- Holds the small collar of a rubber boot on a steel stud, which turns inside the collar as the van steers.
- The collar's outer groove is 24.4 mm across at its floor and 1.7 mm wide, between rubber edges 26 mm across.
- Under the groove lie 2.35 mm of rubber, with a 19.7 mm bore that goes on a 20.7 mm stud.
- A soft lip, 28 mm across, stands at the collar's end. The ring is fitted while the boot is empty and the collar can fold.
- It should press lightly and evenly, and follow the stud's tilt.
- Road water and salt, -40 to 80 °C. Yearly need: 100,000.

The collar already grips the stud by its own stretch, so the ring only has to keep up a light pressure as the rubber ages. One turn of 1.5 mm spring steel wire does that and drops into the 1.7 mm groove.

On the empty collar its bore is 24.1 mm, which sinks the wire 0.15 mm a side into the rubber, and its outside is 27.1 mm. The stud then stretches the groove's floor to about 25.2 mm, and the ring springs open with it: at the same bite its bore is 24.9 mm. The outside is then 27.9 mm, so it stays within the 28 mm lip.

The ends stop 5° apart on the empty collar, about 1.1 mm along the wire, and about 3.6 mm apart on the stud. They can close up as the ring contracts, but on the stud the gap is wider than the 2.35 mm of rubber that bridges it is thick. There only the collar's own stretch presses, and that is the weak spot as the rubber ages. Because the empty collar folds, the ring need not open over the full lip. The wire is coiled tighter than it sits, and painted against rust.

The part in OpenSCAD (millimetres):

```openscad
// Small ring.

$fn = 96;

SMALL_GROOVE_D = 24.4;
RING_WIRE = 1.5;
SMALL_GAP = 5;
RING_BITE = 0.15; // the wire sinks so far into the empty collar's rubber, a side
SMALL_RING_R = (SMALL_GROOVE_D + RING_WIRE) / 2 - RING_BITE;

rotate_extrude(angle = 360 - SMALL_GAP)
    translate([SMALL_RING_R, 0])
        circle(d = RING_WIRE);
```
